Behind the middle of a high wing, air should flow smoothly from the wing's top onto the tail end of the hull. A fairing fills that step.

Coordinates in mm: x from the middle, y aft from the leading edge, z up from the wing's flat underside.

- Wing top: z 23.4 at y 196, 17.8 at y 240, 12 at y 274, then straight to 1.4 at the trailing edge, y 330. The fairing is fixed to it.
- The hull resumes at y 336, where its top is at z 28 and it is about 34 to each side at the level of the wing's underside.
- Hull lines ahead of that: top near z 25 at y 220.
- Cooling air inside the hull must not be blocked.
- Load: air only, about 270 Pa. Dry weather, sun. 50 a year.

The piece runs from almost nothing to a full hull section, with a hollow underside that must match the wing. Printing in PA12 powder gives all of that in one go, and paint protects it from the sun.

Its outside continues the hull's own lines forward to y 196. There the hull stands only a millimetre or two above the wing, so the outline is trimmed where 1.2 mm is left: a blunt edge that survives handling, where a feather edge would break.

The thin front stays solid. From y 240 the piece is hollow with a 1.6 mm wall, and open at the rear, so no wall stands across the hull's inside. The underside is cut to the wing's contour with 0.1 mm for the adhesive. A 0.5 mm gap to the hull's edge lets the fairing go on without fitting.

The model, in build123d:

```python
"""Rear fairing. X and Y are the brief's; Z is 319 more than the brief's z, so the wing's flat underside lies at Z = 319."""

import functools
from math import cos, radians, sin, sqrt, tan
from build123d import *

GLUE = 0.1  # bond line
CHORD = 330
WING_Z = 319  # the flat underside
UPPER_ARCS = [(5.6, 60), (80, 18), (250, 10), (900, 5), (900, 7.2)]  # radius and angle, from the leading edge aft
LOWER_ARCS = [(5.6, 78), (90, 12)]
LAND = 1  # straight between two arcs
HINGE_Y = 274  # skins end, ailerons and trailing edges begin
TRAILING_THICK = 1.4
LEG_SCREW_Y = (170, 195)
BOOM_Z = 360
POD_NOSE_Y = -427
POD_ROWS = [(POD_NOSE_Y, 0, 191, 191, 191), (-413, 27, 175, 194, 220), (-391, 45, 171, 200, 243), (-350, 64, 168, 208, 271), (-280, 78, 166, 217, 299),
            (-180, 88, 165, 224, 321), (-80, 91, 168, 228, 334), (20, 88, 177, 232, 341), (120, 76, 196, 240, 343), (220, 57, 227, 268, 344),
            (330, 36, 268, 302, 347), (420, 25, 301, 326, 350), (450, 22, 307, 329, 350)]
POD_FULLNESS = (2.4, 2.6)  # above and below the widest line; 2 is an ellipse
HATCH_Z, HATCH_END, HATCH_GAP, HATCH_END_GAP = 245, 90, 0.5, 1
SADDLE_END, TRIM_R, TRIM_CORNER_R = 336, 4.8, 1.6
FAIRING_START, FAIRING_EDGE = 196, 1.2
LEG_THICK = 6.35
LEG_ROOT_WIDTH = 40


def sind(angle):
    return sin(radians(angle))


def cosd(angle):
    return cos(radians(angle))


def tand(angle):
    return tan(radians(angle))


def between(a, b, part):
    return a + (b - a) * part


def smooth(knots, values, t):
    """The value at t on a curve through the given ones that never overshoots them."""
    rates = [(b - a) / (v - u) for a, b, u, v in zip(values, values[1:], knots, knots[1:])]
    slopes = [rates[0], *(2 * p * q / (p + q) if p * q > 0 else 0 for p, q in zip(rates, rates[1:])), rates[-1]]
    k = min(max(sum(t >= u for u in knots) - 1, 0), len(knots) - 2)
    h = knots[k + 1] - knots[k]
    s = (t - knots[k]) / h
    return (1 + 2 * s) * (1 - s) ** 2 * values[k] + s * (1 - s) ** 2 * h * slopes[k] + s * s * (3 - 2 * s) * values[k + 1] + s * s * (s - 1) * h * slopes[k + 1]


def outline(points, plane=Plane.XY):
    """A closed polygon on a plane."""
    with BuildSketch(plane) as sketch:
        with BuildLine():
            Polyline(*points, close=True)
        make_face()
    return sketch.sketch


def patch(x0, x1, y0, y1, radius=0):
    """A rectangle from its edges."""
    with BuildSketch() as sketch:
        with Locations(((x0 + x1) / 2, (y0 + y1) / 2)):
            RectangleRounded(x1 - x0, y1 - y0, radius) if radius else Rectangle(x1 - x0, y1 - y0)
    return sketch.sketch


NOSE_Z = LOWER_ARCS[0][0] * sind(LOWER_ARCS[0][1]) + LAND * sind(LOWER_ARCS[1][1]) + LOWER_ARCS[1][0] * (1 - cosd(LOWER_ARCS[1][1]))


@functools.cache
def contour(up):
    """The upper (1) or lower (-1) surface as stations (y, z, heading, run from the leading edge); arcs and straights take turns."""
    y, z, heading, run = 0, NOSE_Z, 90 * up, 0
    arcs, stations = UPPER_ARCS if up > 0 else LOWER_ARCS, [(y, z, heading, run)]
    for k, (radius, angle) in enumerate(arcs):
        chord, mean = 2 * radius * sind(angle / 2), heading - up * angle / 2
        y, z, heading, run = y + chord * cosd(mean), z + chord * sind(mean), heading - up * angle, run + radius * radians(angle)
        stations.append((y, z, heading, run))
        land = LAND if k < len(arcs) - 1 else (HINGE_Y - y) / cosd(heading)
        y, z, run = y + land * cosd(heading), z + land * sind(heading), run + land
        stations.append((y, z, heading, run))
    return stations


def surface_z(y, up=1):
    """Height of the wing's surface at y."""
    stations = contour(up)
    k = min(max(sum(y >= s[0] for s in stations) - 1, 0), len(stations) - 2)
    y0, z0, heading, _ = stations[k]
    if k % 2:
        return z0 + (y - y0) * tand(heading)
    radius = (UPPER_ARCS if up > 0 else LOWER_ARCS)[k // 2][0]
    return z0 - up * radius * cosd(heading) + up * sqrt(max(radius ** 2 - (y - y0 - up * radius * sind(heading)) ** 2, 0))


def surface_line(up, depth, first=0):
    """The contour from one of its stations aft, a depth inside the surface."""
    points = [(y + up * depth * sind(h), z - up * depth * cosd(h)) for y, z, h, _ in contour(up)]
    with BuildLine() as line:
        for k, (a, b) in enumerate(zip(points[first:], points[first + 1:]), first):
            Line(a, b) if k % 2 else TangentArc(a, b, tangent=(cosd(contour(up)[k][2]), sind(contour(up)[k][2])))
    return line.line, points[first], points[-1]


def aerofoil(depth, end=HINGE_Y):
    """The whole section, a depth inside the surface, as far aft as end."""
    (upper, _, a), (lower, _, b) = surface_line(1, depth), surface_line(-1, depth)
    with BuildSketch() as sketch:
        with BuildLine():
            add([upper, lower])
            Polyline(a, *([(CHORD - depth, TRAILING_THICK - depth), (CHORD - depth, depth)] if end > HINGE_Y else []), b)
        make_face()
        if end < HINGE_Y:
            add(patch(-CHORD, end, -CHORD, CHORD), mode=Mode.INTERSECT)
    return sketch.sketch


def spanned(section, start, length):
    """A section in (y, z), run along X."""
    with BuildPart() as part:
        with BuildSketch(Plane.YZ.offset(start)):
            add(section)
        extrude(amount=length)
    return part.part


CENTRE = Pos(0, 0, WING_Z)


def wing_room():
    """The wing with its bond line, and all that lies under it."""
    with BuildSketch() as room:
        add(aerofoil(-GLUE, CHORD))
        add(patch(-GLUE, CHORD + GLUE, -20, TRAILING_THICK))
        add(patch(-GLUE, HINGE_Y, -20, NOSE_Z))
    return CENTRE * spanned(room.sketch, -100, 200)


def egg(y, half, keel, widest, top, fullness=POD_FULLNESS, lean=0):
    """Half of a section from the keel to the top, as a curve; lean is its draft at both ends."""
    points = []
    for k in range(17):
        angle = 180 * k / 16 - 90
        n, high = (fullness[0], top - widest) if angle > 0 else (fullness[1], widest - keel)
        r = (abs(cosd(angle)) ** n + abs(sind(angle)) ** n) ** (-1 / n)
        x = half * r * cosd(angle) if 0 < k < 16 else 0
        points.append(Vector(x, y, widest + r * sind(angle) * high * (1 - tand(lean) * x / high)))
    ends = [Vector(cosd(lean), 0, sind(lean)) * (points[1] - points[0]).length, Vector(-cosd(lean), 0, sind(lean)) * (points[-1] - points[-2]).length]
    return Edge.make_spline(points, ends, parameters=list(range(17)), scale=False)


def egg_face(row, fullness=POD_FULLNESS):
    half = egg(*row, fullness)
    return Face(Wire([half, half.mirror(Plane.YZ)]))


def pod_row(y, wall=0):
    """Half width, keel, widest line and top at y; with a wall, of the room inside."""
    knots = [sqrt(r[0] - POD_NOSE_Y) for r in POD_ROWS]
    size = lambda k, at: smooth(knots, [r[k] for r in POD_ROWS], sqrt(max(at - POD_NOSE_Y, 0)))
    inside = lambda k, out: out * min(out * size(k, y + wall * sind(a)) - wall * cosd(a) for a in range(-85, 90, 5))
    return y, inside(1, 1), inside(2, -1), size(3, y), inside(4, 1)


def pod_stations(start, end, count=48):
    """Closer together toward the nose."""
    return [POD_NOSE_Y + between(sqrt(start - POD_NOSE_Y), sqrt(end - POD_NOSE_Y), k / count) ** 2 for k in range(count + 1)]


def pod_half_width(y, z, wall=0):
    _, half, keel, widest, top = pod_row(y, wall)
    n, part = (POD_FULLNESS[0], (z - widest) / (top - widest)) if z > widest else (POD_FULLNESS[1], (widest - z) / (widest - keel))
    return half * max(1 - part ** n, 0) ** (1 / n)


@functools.cache
def pod_body(start, end, wall=0, count=30):
    return Solid.make_loft([egg_face(pod_row(y, wall)).outer_wire() for y in pod_stations(start, end, count)])


SEAT_Z = WING_Z - HATCH_GAP
BOW_NOTCH = [sum(LEG_SCREW_Y) / 2 + end * (LEG_ROOT_WIDTH / 2 + TRIM_R) for end in (-1, 1)]  # its open ends let the cooling air out
POD_OPENING = [(POD_NOSE_Y, HATCH_Z), (HATCH_END + HATCH_END_GAP, HATCH_Z), (HATCH_END + HATCH_END_GAP, SEAT_Z), (BOW_NOTCH[0], SEAT_Z), *[(y, SEAT_Z - LEG_THICK) for y in BOW_NOTCH], (BOW_NOTCH[1], SEAT_Z),
               (SADDLE_END, SEAT_Z), (SADDLE_END, BOOM_Z), (POD_NOSE_Y, BOOM_Z)]


def pod_opening():
    """The hatch's opening, the wing's seat and the notch for the legs' bow, seen from the side."""
    with BuildSketch() as opening:
        add(outline(POD_OPENING))
        for corner, radius in ((POD_OPENING[1], TRIM_CORNER_R), *[(POD_OPENING[k], TRIM_R) for k in (4, 5, 7)]):
            fillet(opening.vertices().sort_by_distance(corner)[0], radius)
    return opening.sketch


left = [(pod_half_width(y, WING_Z + surface_z(y) + FAIRING_EDGE) + out, y) for y, out in ((FAIRING_START + 6, 0), (FAIRING_START + 18, 0), (FAIRING_START + 40, 0), (HINGE_Y, 3), (SADDLE_END + 5, 15))]
with BuildSketch() as plan:
    with BuildLine():
        edge = Spline(*[(-x, y) for x, y in left[::-1]], (0, FAIRING_START), *left)
        Line(edge @ 0, edge @ 1)
    make_face()
with BuildPart() as fairing:
    add(pod_body(FAIRING_START - 10, SADDLE_END, 0, 6))
    add(pod_body(FAIRING_START + 44, SADDLE_END + 2, 1.6, 6), mode=Mode.SUBTRACT)
    add(spanned(offset(pod_opening(), -HATCH_GAP, mode=Mode.PRIVATE), -60, 120), mode=Mode.INTERSECT)
    extrude(plan.sketch, BOOM_Z, dir=(0, 0, 1), mode=Mode.INTERSECT)
    add(wing_room(), mode=Mode.SUBTRACT)

result = fairing.part
```
